- Job: one pole of a floor robot's charging contact. The robot drives onto a dock, whose sprung contact touches this part from below.
- Datum: centre of a flat seat on the robot's underside, 20.5 mm square.
- The plastic floor is 3 mm thick there. Behind it is a free pocket of 17 mm fore and aft by 18 mm across.
- Two slots pass through the floor, each 12.1 mm fore and aft by 1.2 mm across, centred 7.55 mm to either side of the datum.
- The dock's contact may land up to 6 mm off centre, fore and aft or across.
- 19 V, 0.6 A; a lead is soldered on inside the robot.
- The contact scrapes along the face at each docking. The floor is mopped, so the face gets damp.
- It may stand at most 1 mm below its seat.
- 100,000 a year.

A contact that may land 6 mm off centre calls for a face of 12 mm plus the contact's own width; I make it 15.5 mm square over its bends. Between the bends the flat is 13.9 mm across, so the contact needs a domed tip that touches over no more than 1.9 mm that way; fore and aft it has 3.5 mm. At 100,000 a year a progressive die turns it out of 0.4 mm strip in one pass. The strip is soft nickel silver, CuNi18Zn20, which does not rust, needs no plating and takes solder. Nickel-plated DC01 steel would cost less, but nickel keeps damp off steel only while it is whole: once the dock's contact had scraped through it, the face would rust and conduct badly.

Separate screws or rivets would add parts and a joint in the current's path. Instead, two opposite edges carry tabs 12 mm wide, bent up at the die. They pass through slots in the 3 mm floor and are folded inward over it at assembly, 2.5 mm flat beyond the bend. The folded ends lie inside the pocket and take the solder, so face, fastening and terminal are one piece. The lead is soldered to the end of one tab while that still stands up, clear of the plastic, and the tab is folded afterwards: an iron on the folded end would soften the floor under it and loosen the pad.

The bends have an inner radius of 0.4 mm, one sheet thickness, which soft nickel silver takes without cracking. The face stands only 0.4 mm below its seat.

The model, in FreeCAD:

```python
"""Charging pad."""

import FreeCAD as App
import Part
from FreeCAD import Vector
from math import cos, radians, sin

WALL = 3
PAD_SIZE = 15.5
PAD_T = 0.4  # soft nickel silver strip, CuNi18Zn20, unplated
PAD_TAB, PAD_FOLD = 12, 2.5


def polar(r, angle, centre=(0, 0)):
    return centre[0] + r * cos(radians(angle)), centre[1] + r * sin(radians(angle))


def point(y, z):
    return Vector(-PAD_TAB / 2, y, z)


def line(a, b):
    return Part.LineSegment(point(*a), point(*b)).toShape()


def arc(r, a0, a1, centre):
    return Part.Arc(*[point(*polar(r, a, centre)) for a in (a0, (a0 + a1) / 2, a1)]).toShape()


def make_tab(height):
    """The tab on the +y side, bent up from the pad and folded inward at the height."""
    half, bend = PAD_SIZE / 2, 2 * PAD_T
    edge = half - bend
    low, high = (edge, bend), (edge, height)
    profile = Part.Wire([
        arc(bend, -90, 0, low),
        line((half, bend), (half, height)),
        arc(bend, 0, 90, high),
        line((edge, height + bend), (edge - PAD_FOLD, height + bend)),
        line((edge - PAD_FOLD, height + bend), (edge - PAD_FOLD, height + PAD_T)),
        line((edge - PAD_FOLD, height + PAD_T), (edge, height + PAD_T)),
        arc(PAD_T, 90, 0, high),
        line((half - PAD_T, height), (half - PAD_T, bend)),
        arc(PAD_T, 0, -90, low),
        line((edge, PAD_T), (edge, 0)),
    ])
    return Part.Face(profile).extrude(Vector(PAD_TAB, 0, 0))


def make_charging_pad():
    """Its two tabs pass through the floor and are folded over; one of them also takes the lead.

    The origin is the middle of the contact face, 0.4 below the seat. x runs fore and aft, z up into the robot.
    """
    edge = PAD_SIZE / 2 - 2 * PAD_T
    plate = Part.makeBox(PAD_SIZE, 2 * edge, PAD_T, Vector(-PAD_SIZE / 2, -edge, 0))
    corners = [e for e in plate.Edges if e.BoundBox.ZLength > PAD_T / 2]
    plate = plate.makeFillet(1, corners)
    tab = make_tab(WALL)
    other_tab = tab.mirror(Vector(0, 0, 0), Vector(0, 1, 0))
    return plate.multiFuse([tab, other_tab]).removeSplitter()


result = make_charging_pad()
Part.show(result)
```
